The entrance door of a container-sized load bank doubles as the ladder to its roof. This part is the door's outer leaf. Datum: middle of the leaf's outer face; x right, y up.

- Door opening: 910 x 1,658, with 5 of gap all round. A foam seal's face lies 38 behind the datum and is pressed in by 2.
- Ladder recess, welded on behind: 290 x 1,500 inside, centred. Its rungs, 290 long, are already in it and lie flush with the leaf's face.
- Two hinges, axis x = 482, with M6 screws at (404, ±572), (404, ±620) and (308, ±596).
- Latch: M6 screws at x = -380 and -310, y = ±27; its release guide, 30 across, passes at (-375, 0).
- Data plate: 3 mm rivets on 184 x 134 about (-270, 336).
- A climber of 1,000 N on the rungs.
- Outdoors; 40 a year.

A climber's weight hangs 482 mm from the hinges, which stand 1,192 mm apart. Each hinge so takes 1,000 x 482 / 1,192 = 404 N of pull or push, besides the weight. I use 3 mm mild steel, which gives the M6 screws three turns of thread and needs no nuts behind.

The leaf is a pan of 900 x 1,648 mm with flanges 40 mm deep. They stiffen it round the large cut-out, and their edges press 2 mm into the seal. The corners lap and are welded tight.

The ladder's cut-out is 290.8 x 1,500 mm. Since the rungs are welded in first, the leaf has to pass over them, and the extra 0.8 mm covers the scatter of sawn rungs and laser cut. The cut-out's front edges are broken by 0.3 mm, because hands and boots meet them.

The latch's guide gets a 30.5 mm hole, and the rivets get 3.1 mm.

The model, in build123d:

```python
"""Ladder door."""

import math
from collections import defaultdict
from build123d import *

PLATE = 3
ROOT_GAP = 0.2  # of a welded corner seam
EDGE_BREAK = 0.3  # of the cut edges that a hand meets
DOOR_W = 900
DOOR_H = 1648
DOOR_D = 40
LADDER_W = 290
LADDER_H = 1500
LADDER_PLAY = 0.8  # of the rungs in the leaf's opening, for the scatter of saw and laser
STRAP_X = 482
STRAP_Y = 596
STRAP_SCREWS, BUTT_SCREWS = [(-78, 24), (-78, -24), (-174, 0)], [(1, 41), (1, -41)]
LEVER_X = -445
RELEASE_X = 70
RELEASE_D = 30
LEVER_SCREWS, KEEPER_SCREWS = [(x, y) for x in (65, 135) for y in (-27, 27)], [(-38, 27), (-38, -27)]
LEAF_SCREWS, SURROUND_SCREWS = ([(STRAP_X + x, s * STRAP_Y + y) for s in (-1, 1) for x, y in hinge] + [(LEVER_X + x, y) for x, y in latch]
                                for hinge, latch in ((STRAP_SCREWS, LEVER_SCREWS), (BUTT_SCREWS, KEEPER_SCREWS)))
DATA_AT = (-270, 336)
DATA_RIVETS = [(x, y) for x in (-92, 92) for y in (-67, 67)]
RIVET_HOLE = 3.1
LOW = (Align.CENTER, Align.CENTER, Align.MIN)
CUT = Mode.SUBTRACT
MIDDLE = [(0, 0)]


def pair(x, y):
    return [(-x, y), (x, y)]


def block(w, h, z0, z1, at=MIDDLE, mode=Mode.ADD, r=0):
    """Rectangular pads or pockets from z0 up to z1."""
    with BuildSketch(Plane.XY.offset(z0)) as outline:
        with Locations(*at):
            RectangleRounded(w, h, r) if r else Rectangle(w, h)
    extrude(outline.sketch, z1 - z0, dir=(0, 0, 1), mode=mode)


def boss(d, z0, z1, at=MIDDLE, mode=Mode.ADD):
    with Locations(*[(x, y, z0) for x, y in at]):
        Cylinder(d / 2, z1 - z0, align=LOW, mode=mode)


def drill(d, z0, z1, at=MIDDLE):
    boss(d, z0, z1, at, CUT)


def break_edges(part, rim=False):
    """Chamfers the openings of a plate's outer face."""
    face = part.faces().sort_by(Axis.Z)[-1]
    chamfer(face.edges() if rim else face.inner_wires().edges(), EDGE_BREAK)


def fold(line, t, plane, length, inside=None):
    """A sheet t thick, folded along its middle line and centred on the plane; the inside radius is t unless given."""
    points, r = [Vector(p) for p in line], inside or t
    ways = [(b - a).normalized() for a, b in zip(points, points[1:])]
    left, right, bends = [], [], defaultdict(list)
    for p, before, after in zip(points, ways[:1] + ways, ways + ways[-1:]):
        mitre = Vector(0, 0, 1).cross(before + after) * (t / 2 / (1 + before.dot(after)))
        left.append(p + mitre)
        right.append(p - mitre)
        if abs(turn := before.cross(after).Z) > 1e-6:
            bends[r if turn > 0 else r + t].append(p + mitre)
            bends[r + t if turn > 0 else r].append(p - mitre)
    with BuildSketch(plane.offset(-length / 2)) as profile:
        Polygon(*right, *left[::-1], align=None)
        for radius, spots in bends.items():
            fillet([v for v in profile.vertices() if any((Vector(v) - s).length < 1e-4 for s in spots)], radius)
    extrude(profile.sketch, length, dir=plane.z_dir)


def mitre(t):
    """How far the bend of a closed corner reaches on past the flat, at each of its angles."""
    return [(angle, (t - ROOT_GAP) * math.sin(math.radians(angle))) for angle in (0, 20, 45, 70, 90)]


def tub(w, h, base, rim, t):
    """A pan of the weather skin. Its bends are mitred and its flanges lap, so that each corner shuts on a seam, which is welded tight from end to end and dressed."""
    r, floor = 2 * t, Pos(0, 0, base) * Rot(180 * (rim < base), 0, 0)
    block(w - 2 * r, h - 2 * r, *sorted((base, base + math.copysign(t, rim - base))))
    for turn, half, out, lap in ((0, w / 2 - r, h / 2 - r, r), (90, h / 2 - r, w / 2 - r, t - ROOT_GAP)):
        with BuildPart(mode=Mode.PRIVATE) as flange:
            fold([(-t, t / 2 - r), (r - t / 2, t / 2 - r), (r - t / 2, abs(rim - base) - r)], t, Plane.YZ, 2 * (half + lap))
            block(2 * r, 2 * r, -r, 0, pair(half + r, -r), CUT)
            for s in (-1, 1):
                for angle, reach in mitre(t):
                    with BuildSketch(Plane.XY.rotated((angle - 90, 0, 0))):
                        with Locations((s * (half + reach + r), r)):
                            Rectangle(2 * r, 3 * t)
                loft(ruled=True, mode=CUT)
        with Locations(*[floor * Rot(0, 0, turn + side) * Pos(0, out, r) for side in (0, 180)]):
            add(flange.part)


with BuildPart() as p:
    tub(DOOR_W, DOOR_H, 0, -DOOR_D, PLATE)
    block(LADDER_W + LADDER_PLAY, LADDER_H, -PLATE, 0, mode=CUT)
    break_edges(p)
    drill(6, -PLATE, 0, LEAF_SCREWS)
    drill(RELEASE_D + 0.5, -PLATE, 0, [(LEVER_X + RELEASE_X, 0)])  # under the latch's gasket
    drill(RIVET_HOLE, -PLATE, 0, [(DATA_AT[0] + x, DATA_AT[1] + y) for x, y in DATA_RIVETS])

result = p.part
```
